A robot's deck has two open slots for its lifting arms. This part catches what falls in and sends it to a drain, above live electronics.

Datum: the ground below mid-axle; x right, y forward, z up, mm.
- Slots: 8 wide at y 62 and 122, x −34 to 157; cover's underside z 127.5.
- Arms, 6 thick, fill the slots. Lowered, their lower edge runs from x −30, z 120 to x 134, z 62, then round the hinge at R19 about (142, 79).
- A linkage moves behind y 53; a frame cheek stands at y 135.5.
- Support: frame floor at z 20.5, with M4 threads at (82, 92) and (108, 92).
- Drain pipe: 20 bore at (138, 92), mouth z 43.
- It must come out to the left with arms and hinge in place.
- Dust, drinks, cleaning water.
- 4,000 a year.

It is a shaped open vessel with hardly any load, so ABS, injection moulded with 2 mm walls and 1° of draft.

It covers x −40 to 164 and y 54 to 133, a few millimetres past the slots all round. The floor falls 66 mm over 162 mm, about 22°, which carries dirt along and stays under the arms' edge. It ends in a flat sump beneath the hinge.

There the walls are cut down to z 58. The arms' hub ends at z 60, so the trough can slide out to the left beneath it. The spout, 16 mm across, stops 1 mm above the drain's 20 mm mouth instead of plugging in, so it doesn't hold the trough back.

The supports lie far below the floor, so two hollow wells reach down to the frame and hold the screws. Collars stand round the wells' mouths, and the flow passes beside them.

The part in CadQuery (millimetres):

```python
"""Dirt trough."""

from math import radians, tan
import cadquery as cq

DECK_Z = 130
DRAFT = 1
COVE_R = 1.25
SLOT_Y = (62, 122)
FRAME_T = 2.5
PLATE_Z = 15
PLATE_T = 3
TROUGH_X, TROUGH_Y, TROUGH_Z, TROUGH_T, TROUGH_KNEE_X, WELL_X = (-40, 164), (54, 133), (48, 124), 2, 122, (82, 108)
WELL_D = 15
SUMP_Z = 58
DRAIN_X = 138
SPOUT_D = 16
STANDPIPE_Z = 43
M4_FREE = 4.5
PLATE_TOP = PLATE_Z + PLATE_T
DRAIN = (DRAIN_X, sum(SLOT_Y) / 2)
WELLS = [(x, sum(SLOT_Y) / 2) for x in WELL_X]
FAR = 700


def inner_edges(faces):
    """The edges around the openings in the faces."""
    return [edge for face in faces for wire in face.innerWires() for edge in wire.Edges()]


def peg(d, z, to, angle=0.5):
    """A round boss or core pin, d across at z, that widens toward the other height."""
    return turned([(0, z), (d / 2, z), (d / 2 + abs(to - z) * tan(radians(angle)), to), (0, to)])


def turned(profile):
    """A round body about Z from its corners as radius and height."""
    return cq.Workplane("XZ").polyline(profile).close().revolve(360, (0, 0, 0), (0, 1, 0))


def trough_skin(depth=0):
    (x0, x1), (y0, y1), (z0, z1) = TROUGH_X, TROUGH_Y, TROUGH_Z
    corners = [(x0, z1 - 10 + depth), (TROUGH_KNEE_X, z0 + depth), (x1, z0 + depth), (x1, z1), (x0, z1)]
    side = (
        cq.Sketch()
        .polygon(corners + corners[:1])
        .vertices(cq.selectors.NearestToPointSelector((TROUGH_KNEE_X, z0 + depth, 0)))
        .fillet(10)
    )
    outline = cq.Sketch().rect(x1 - x0 - 2 * depth, y1 - y0 - 2 * depth).vertices().fillet(4 - depth)
    # the walls narrow downward from the rim
    walls = (
        cq.Workplane(cq.Plane(((x0 + x1) / 2, (y0 + y1) / 2, z1), (1, 0, 0), (0, 0, -1)))
        .placeSketch(outline)
        .extrude(z1 - z0 + 1, taper=DRAFT)
    )

    def around_floor(edge):
        """Below the rim, but not the lines where the floor bends."""
        bend = edge.geomType() == "LINE" and abs(edge.Center().x - TROUGH_KNEE_X) < 5
        return edge.BoundingBox().zmax < z1 - 1 and not bend

    skin = (
        cq.Workplane("XZ", origin=(0, y1, 0))
        .placeSketch(side)
        .extrude(y1 - y0)
        .intersect(walls)
        .edges()
        .filter(around_floor)
        .fillet(COVE_R + TROUGH_T - depth)
    )
    for x, y in WELLS:
        skin = skin.union(peg(WELL_D - 2 * depth, PLATE_TOP + FRAME_T + depth, z1, DRAFT).translate((x, y, 0)))
    skin = skin.union(peg(SPOUT_D - 2 * depth, STANDPIPE_Z + 1, z0 + 3, DRAFT).translate((*DRAIN, 0)))
    skin = skin.faces("<Z").edges().fillet(COVE_R)
    if not depth:
        skin = skin.newObject(inner_edges(skin.faces().vals())).fillet(COVE_R)
    return skin


def over_sump():
    """Under the hinge the walls are low, so that the trough slides out beneath the arms' hub."""
    x0, x1 = TROUGH_KNEE_X + 2, TROUGH_KNEE_X + 102
    flare = (DECK_Z - SUMP_Z) * tan(radians(3))
    return (
        cq.Workplane("XZ")
        .polyline([(x0, SUMP_Z), (x1, SUMP_Z), (x1 + flare, DECK_Z), (x0 - flare, DECK_Z)])
        .close()
        .extrude(FAR / 2, both=True)
    )


fall = (TROUGH_Z[1] - 10 - TROUGH_Z[0]) / (TROUGH_KNEE_X - TROUGH_X[0])
trough = trough_skin().cut(trough_skin(TROUGH_T)).cut(over_sump())

# collars lead the dirt past the screws' wells
middle = trough_skin(TROUGH_T / 2)
for x, y in WELLS:
    top = TROUGH_Z[0] + (TROUGH_KNEE_X - x) * fall + 11
    mouth = WELL_D + 2 * (top - PLATE_TOP) * tan(radians(DRAFT))
    collar = peg(mouth - 1, top, TROUGH_Z[0]).cut(
        peg(WELL_D - 2 * TROUGH_T, PLATE_TOP + FRAME_T + TROUGH_T, top, DRAFT)
    )
    trough = trough.union(collar.translate((x, y, 0)).intersect(middle))

slope = max(
    (face for face in trough.faces("%PLANE").vals() if face.normalAt().z > 0.5),
    key=lambda face: face.Area(),
)
trough = trough.newObject(inner_edges([slope])).fillet(COVE_R)
trough = trough.cut(cq.Workplane("XY").pushPoints(WELLS).circle(M4_FREE / 2).extrude(FAR))

result = trough
```
